A guide cane's stick is made of three telescoping tubes, and this is the middle one. From its foot: the lower tube, 14.29 mm outside, reaches 132 mm up inside it and is held by a 3 mm cross pin at 25 mm. The upper tube, 16.25 mm bore, slides over it and carries a collar with a 16 mm bore. The collar's M4 screw enters from the left, 211 mm up at the shortest setting, and bears on the far wall; the upper tube starts 5 mm above that screw. The stick must lengthen by 50 mm in fixed steps that can't slip under a 50 N lean. At full length the hand is 729 mm up and may pull sideways with 30 N. Keep it light; the yearly need is three.

The neighbours leave a narrow ring between 14.29 and 16 mm. Drawn 7075-T6 tube, 15.875 mm outside with a 0.7 mm wall, fits it: 0.19 mm of play over the lower tube and 0.125 mm in the collar.

Friction alone could slip under a lean, so the collar's screw passes through a hole. Three 4.1 mm holes at 211, 236 and 261 mm give the 50 mm in two steps. They pierce the left wall only, and the far wall stays whole for the screw to press on.

The lowest hole is the weak section. At full length the hand pulls 518 mm above it: 30 × 518 = 15,500 N mm over the 90 mm³ or so that the hole leaves gives about 170 MPa. 7075 yields near 500 MPa, so the thin wall holds.

Sawn to 302 mm, the tube still reaches 36 mm into the upper one at the longest setting. It is anodised against wear.

The part in CadQuery (millimetres):

```python
"""Middle tube."""

import cadquery as cq

PIN_D = 3
MIDDLE_TUBE = (15.875, 0.7, 198, 500)
TUBE_PIN_Z, INDEX_HOLE, INDEX_PITCH, INDEX_STEPS = 223, 4.1, 25, 3  # the stick's length is set in steps
COLLAR_Z0 = 404
COLLAR_SET_Z = 5

INDEX_Z = [COLLAR_Z0 + COLLAR_SET_Z + k * INDEX_PITCH for k in range(INDEX_STEPS)]

d, wall, z0, z1 = MIDDLE_TUBE
tube = cq.Workplane("XY").circle(d / 2).circle(d / 2 - wall).extrude(z1 - z0)

pin_hole = (
    cq.Workplane("YZ")
    .center(0, TUBE_PIN_Z - z0)
    .circle(PIN_D / 2)
    .extrude(d, both=True)
)
index_holes = (
    cq.Workplane("XZ")
    .pushPoints([(0, z - z0) for z in INDEX_Z])
    .circle(INDEX_HOLE / 2)
    .extrude(-d)
)

result = tube.cut(pin_hole).cut(index_holes)
```
